A driven tether pulley in a subsea winch needs its axle. The pulley is 36 mm wide and sits between two bought hubs of stainless steel 316, one on a gearmotor and one in a flange bearing.

Measured from the pulley's middle plane:
- The pulley has a 40.3 mm square hole right through.
- Each hub starts 18.2 mm out and has a blind square bore, also 40.3 mm. The bores end 73.3 mm out.

The gearmotor gives 380 N m at its peak. The tether wraps half round the pulley and pulls with up to 1 kN on each run. The hubs are pushed on from both sides, and there's no access to the axle afterwards. It works flooded in sea water for months. Two a year are needed.

The bores call for a 40 mm square, so standard box section does the job with two saw cuts and a skim over its flats. I take 40 × 40 × 5 mm in stainless 316, the hubs' own metal, so the wet joint makes no galvanic cell. Such box can come about 0.5 mm over or under size, and the bores take only 0.3 mm over. So I pick a length that measures at least 40 mm across the flats, and mill them to 40 mm, +0/−0.1. After that it is passivated.

The hollow section is strong enough. Peak torque gives 380,000 / (2 × 35² × 5) = 31 MPa of shear, or 32 MPa where the skim takes 0.25 mm off the walls. The hubs grip the axle 0.2 mm beside the pulley, so the 2 kN side pull hardly bends it.

Length is 146 mm between bore ends that lie 146.6 mm apart. The blind bores therefore trap the axle with 0.6 mm of end play, and it needs no screws, rings or drilled holes. The square has 0.15 mm of play on each side, so the parts push together by hand. The price is a little backlash when the drive reverses.

The part in CadQuery (millimetres):

```python
"""Pulley axle. z runs along it from one end; the pulley's middle plane lies at z = 73."""

import cadquery as cq

AXLE = 40
CHEEK_T = 12
HUB_DEPTH = 33
CRADLE_GAP = 56

gap = CRADLE_GAP

half, middle = AXLE / 2, gap / 2 + CHEEK_T + HUB_DEPTH

result = (
    cq.Workplane("XY")
    .rect(2 * half, 2 * half)
    .extrude(2 * middle)
    .edges("|Z")
    .fillet(5)
    .faces(">Z")
    .workplane(centerOption="CenterOfBoundBox")
    .rect(2 * (half - 5), 2 * (half - 5))
    .cutThruAll()
)
```
